- Six of these carry a bench centrifuge of 0.5 kg, about 0.8 N each, and keep it from sliding while it runs at 7,000 rpm.
- Each fits a 5.0 mm round hole in a 2.3 mm plastic floor, whose underside must stand 8 mm above the bench.
- It is pushed in by hand from below, and must stay in when the unit is lifted or dragged.
- Above the floor there is 5 mm of free height. Below it, keep within 14 mm diameter.
- The bench may be wet with water or 70% ethanol, at 5 to 40 °C.
- Number needed: 120,000 a year.

Grip on the bench and a push-in fit both call for rubber. Nitrile is moulded in one piece, and is soft enough to strip its head out of the tool.

The body is 8 mm high, 11.5 mm across under the floor and 9.5 at the bench. The wide shoulder keeps it upright in a small hole. The neck is 5.0 mm by 2.3, the size of the hole, so the foot doesn't rattle.

Above the neck the head is 6.6 mm across, 0.8 mm wider all round than the hole. It tapers to 3.6 mm at the top, so it starts easily and squeezes through, then its flat underside holds. The head is 3 mm high, inside the room given.

A 4 mm hollow runs 6 mm up from the bench face. It leaves a ring to stand on, makes the foot softer and saves rubber in the thickest part.

CAD program (build123d, mm):

```python
"""Foot."""

from build123d import *

WALL = 2.3
FOOT_H, FOOT_D, FOOT_TIP_D, FOOT_NECK_D = 8, 11.5, 9.5, 5


def outline(points):
    """A face through (u, v) or (u, v, corner radius)."""
    with BuildSketch() as sketch:
        with BuildLine():
            Polyline([p[:2] for p in points], close=True)
        make_face()
        for u, v, radius in (p for p in points if len(p) == 3):
            fillet(sketch.vertices().sort_by_distance((u, v, 0))[0], radius)
    return sketch.face()


def turned(points):
    """A body of revolution about z through (r, z)."""
    with BuildPart() as body:
        with BuildSketch(Plane.XZ):
            add(outline(points))
        revolve(axis=Axis.Z)
    return body.part


neck, top = FOOT_NECK_D / 2, FOOT_H + WALL
with BuildPart() as foot:
    add(turned([(2, 0), (FOOT_TIP_D / 2, 0, 1), (FOOT_D / 2, FOOT_H), (neck, FOOT_H), (neck, top), (neck + 0.8, top), (neck + 0.8, top + 0.5),
                (neck - 0.7, top + 3), (0, top + 3), (0, FOOT_H - 2), (1.8, FOOT_H - 2, 0.8)]))  # head and hollow

result = foot.part
```
